Inside an air dryer, air at about 45 °C goes from a water separator, low at the front, to a heat exchanger, high at the rear. Design the line between them. Coordinates in mm from the cabinet's middle at floor level: x right, y rear, z up.
- Start: compression coupling for 28 mm pipe, open toward −x. The pipe stops at x −21, y −136, z 264.
- End: the same coupling on an elbow that can be turned about the upright axis x 108, y 144. Its outlet is level, at z 843, and the pipe stops 51 from that axis.
- Each coupling takes 23 of straight pipe, and comes with a liner that backs the pipe's wall under its ring.
- Way left: at x −155 stands a sheet leg. The pipe passes it through a slot 44 wide, whose round end is centred on y −136, z 264.
- Way up: at y −136, between the coil's tube bends at x −175 and a rail at x −218. A clip holds the pipe at z 680.
- Over the coil, the straight way across is free from z 780 to 898.
- 14 bar, damp air, 75 CFM of free air at 6.9 bar.
- 1200 a year.

One copper pipe, 28 × 1 mm, makes the whole way with two bends and no joint between the couplings. It runs level to the left, climbs 579 mm, then crosses the cabinet above the coil.

The riser stands at x −196. That leaves 7 mm to the coil's bends and 8 mm to the rail. Since the elbow can be turned, the top leg heads straight for its axis, at 42.6° to the cabinet's width. This saves a third bend.

Both bends are 90° at 45 mm radius, so one tool makes them. That is only 1.6 diameters, tight for a 1 mm wall, and a mandrel keeps the pipe round. The straight ends are far longer than the 23 mm that the couplings need.

At 14 bar the wall carries 1.4 × 13 / 1 = 18 MPa, where soft copper yields near 60. The air moves at 0.0049 m³/s / 531 mm² = 9.2 m/s.

The part in build123d (millimetres):

```python
"""Cross pipe. Its origin is the middle of the pipe's lower end, at x -21, y -136, z 264 in the cabinet; the axes point as the cabinet's do."""

from build123d import *

PORT_Y = 144
INLET_Z = 843
ROW_PITCH = 21.65
ROWS = 3
ROW_Y = [-186 + row * ROW_PITCH for row in range(ROWS)]
AIR_PIPE_D, AIR_PIPE_WALL, AIR_PIPE_R = 28, 1, 45
CROSS_PIPE_X = -196
CYCLONE_X, CYCLONE_Z, CYCLONE_OFFSET, CYCLONE_OUT_OFFSET = 60, 170, 30, 20
CYCLONE_Y = ROW_Y[0] + CYCLONE_OFFSET
CYCLONE_FACE = 68
CYCLONE_OUT = 94
ELBOW_LEG = 38
COUPLING_STOP = 13
CORE_X = 108
CUT = Mode.SUBTRACT
ELBOW_AT = Vector(CORE_X, PORT_Y, INLET_Z)
CROSS_PIPE_Y = CYCLONE_Y + CYCLONE_OUT_OFFSET
DIAGONAL = (Vector(CROSS_PIPE_X, CROSS_PIPE_Y, INLET_Z) - ELBOW_AT).normalized()
CYCLONE_PIPE_X = CYCLONE_X - CYCLONE_FACE - COUPLING_STOP
CROSS_PIPE = [(CYCLONE_PIPE_X, CROSS_PIPE_Y, CYCLONE_Z + CYCLONE_OUT), (CROSS_PIPE_X, CROSS_PIPE_Y, CYCLONE_Z + CYCLONE_OUT), (CROSS_PIPE_X, CROSS_PIPE_Y, INLET_Z),
              tuple(ELBOW_AT + DIAGONAL * (ELBOW_LEG + COUPLING_STOP))]
points = CROSS_PIPE
d = AIR_PIPE_D
wall = AIR_PIPE_WALL
radius = AIR_PIPE_R

way = [Vector(p) - Vector(points[0]) for p in points]
with BuildPart() as tube:
    with BuildLine():
        FilletPolyline(*way, radius=radius) if len(way) > 2 else Line(*way)
    with BuildSketch(Plane(way[0], z_dir=way[1])):
        Circle(d / 2)
        Circle(d / 2 - wall, mode=CUT)
    sweep()

result = tube.part
```
